This is the shaft of a 100 W servo motor, 50,000 a year, turning at up to 6000 rpm with 0.95 N m peak and 147 N across the middle of its output end. From the mounting face, rearward positive, it starts at -25 mm as an 8 h6 end with an M3 thread 6 mm deep and a 3 x 3 x 12.5 key with one round end, runs in a lip seal from -3 to 1 mm, and carries an 8 x 19 x 6 bearing from 2.5 mm with a 0.8 mm circlip before it, a pressed-on rotor core of 9 mm bore from 16.3 to 53.3 mm, and a 6 x 15 x 5 bearing from 63 mm. An encoder hub of 5 mm bore, held by an M2 screw, slides on from the rear without loading the bearings; it reaches forward to 71.3 mm and seats on the shaft's end at 75 mm.

All parts but the key go on from the ends, so the diameter steps down both ways from a 10.5 mm collar, which backs the front bearing and stops the core. C45 is turned, then ground at the bearing and output seats; the mouths of both end threads serve as centres.

The bearing seats are 0.005 mm over size for a light press. Reliefs 0.2 mm smaller in diameter let the grinding wheel reach the shoulders. The front one has the highest nominal bending stress: with bearing centres at 5.5 and 65.5 mm, bending there is 44 N x 58 mm / 46.7 mm³ = 55 MPa, low for this steel.

The core's seat is knurled at 9.02 mm, so that every punched bore grips. The hub's seat is 4.97 mm, which leaves 0.03 mm for retaining compound.

The keyway is 2.98 mm wide, so the key presses in. It is open at the end and 1.8 mm deep, which leaves 0.7 mm of steel over the M3 thread.

The model, in build123d:

```python
"""Shaft."""

import math
from build123d import *

EDGE = 0.3  # lead-ins and broken edges
FRONT_BEARING = (8, 19, 6, 11.5)  # 698: bore, outside, width, over the inner ring
REAR_BEARING = (6, 15, 5, 8.9)  # 696
BEARING_TIGHT = 0.005  # of both inner rings on their k5 seats
FRONT_BEARING_X = 2.5
REAR_BEARING_X = 63
RETAINER_X = FRONT_BEARING_X + FRONT_BEARING[2]
CLIP_GROOVE = 7.6
CLIP_SLOT = 0.9
SHEET_T = 0.5
SHEETS = 74
STACK_L = SHEETS * SHEET_T
STACK_X = 16.3
STACK_END_X = STACK_X + STACK_L
SHAFT_D = 8  # h6
SHAFT_OUT = 25
SHAFT_CHAMFER = 0.5
RELIEF = 0.2  # on the diameter, for the grinding wheel at the bearings' shoulders
FRONT_JOURNAL, REAR_JOURNAL = FRONT_BEARING[0] + BEARING_TIGHT, REAR_BEARING[0] + BEARING_TIGHT
COLLAR_D = 10.5
CORE_BORE = 9
CORE_SEAT_D = CORE_BORE + 0.02  # knurled, so that every punched bore grips; drawn plain
NECK_D = 8  # behind the core
HUB_BORE = 5
HUB_SEAT_D = HUB_BORE - 0.03  # the hub slides on, so that no press loads the bearings; the gap takes retaining compound
HUB_SEAT_X = 69.5
SHAFT_END_X = 75
KEY_W = 3
KEYWAY_W = KEY_W - 0.02  # the middle of P9
KEYWAY_L, KEYWAY_DEEP = 14, 1.8
END_THREAD, END_THREAD_L, END_HOLE_L = 3, 6, 8.5
HUB_THREAD, HUB_THREAD_L, HUB_HOLE_L = 2, 5.2, 7
TAP_DRILL = {2: 1.6, 2.5: 2.05, 3: 2.5}
CENTRE_SINK = 0.3  # the threads' mouths serve as centres


def slope(degrees):
    return math.tan(math.radians(degrees))


def section(*points):
    """A half section through (radius, z) points, to be revolved about z."""
    with BuildSketch(Plane.XZ) as sketch:
        with BuildLine():
            Polyline(*points, close=True)
        make_face()
    return sketch.sketch


def tapped_end(at, way, thread, thread_l, hole_l):
    """Half section of a tapped hole in a shaft's end, with its centre and the drill's point."""
    r, drill = thread / 2, TAP_DRILL[thread] / 2
    points = [(0, 0), (r + CENTRE_SINK, 0), (r, CENTRE_SINK / slope(30)), (r, thread_l), (drill, thread_l), (drill, hole_l), (0, hole_l + drill / slope(59))]
    return section(*[(x, at + way * z) for x, z in points])


def relief(radius, shoulder, way):
    return [(radius, shoulder + way * CLIP_SLOT), (radius - RELIEF / 2, shoulder + way * CLIP_SLOT), (radius - RELIEF / 2, shoulder)]


r, collar, core, neck, hub = SHAFT_D / 2, COLLAR_D / 2, CORE_SEAT_D / 2, NECK_D / 2, HUB_SEAT_D / 2
front, rear = FRONT_JOURNAL / 2, REAR_JOURNAL / 2
slot = FRONT_BEARING_X - CLIP_SLOT
with BuildPart() as shaft:
    revolve(section((0, -SHAFT_OUT), (r - SHAFT_CHAMFER, -SHAFT_OUT), (r, SHAFT_CHAMFER - SHAFT_OUT),
                    (r, slot), (CLIP_GROOVE / 2, slot), (CLIP_GROOVE / 2, FRONT_BEARING_X), (front, FRONT_BEARING_X), *relief(front, RETAINER_X, -1),
                    (collar, RETAINER_X), (collar, STACK_X), (core, STACK_X), (core, STACK_END_X), (neck, STACK_END_X + 3 * (core - neck)),
                    (neck, REAR_BEARING_X), *relief(rear, REAR_BEARING_X, 1)[::-1], (rear, HUB_SEAT_X - (rear - hub)), (hub, HUB_SEAT_X),
                    (hub, SHAFT_END_X - EDGE), (hub - EDGE, SHAFT_END_X), (0, SHAFT_END_X)), Axis.Z)
    revolve(tapped_end(-SHAFT_OUT, 1, END_THREAD, END_THREAD_L, END_HOLE_L), Axis.Z, mode=Mode.SUBTRACT)
    revolve(tapped_end(SHAFT_END_X, -1, HUB_THREAD, HUB_THREAD_L, HUB_HOLE_L), Axis.Z, mode=Mode.SUBTRACT)
    with BuildSketch(Plane.ZX.offset(r - KEYWAY_DEEP)):
        with Locations((-SHAFT_OUT, 0)):
            SlotOverall(2 * KEYWAY_L, KEYWAY_W)
    extrude(amount=KEY_W, mode=Mode.SUBTRACT)

result = shaft.part
```
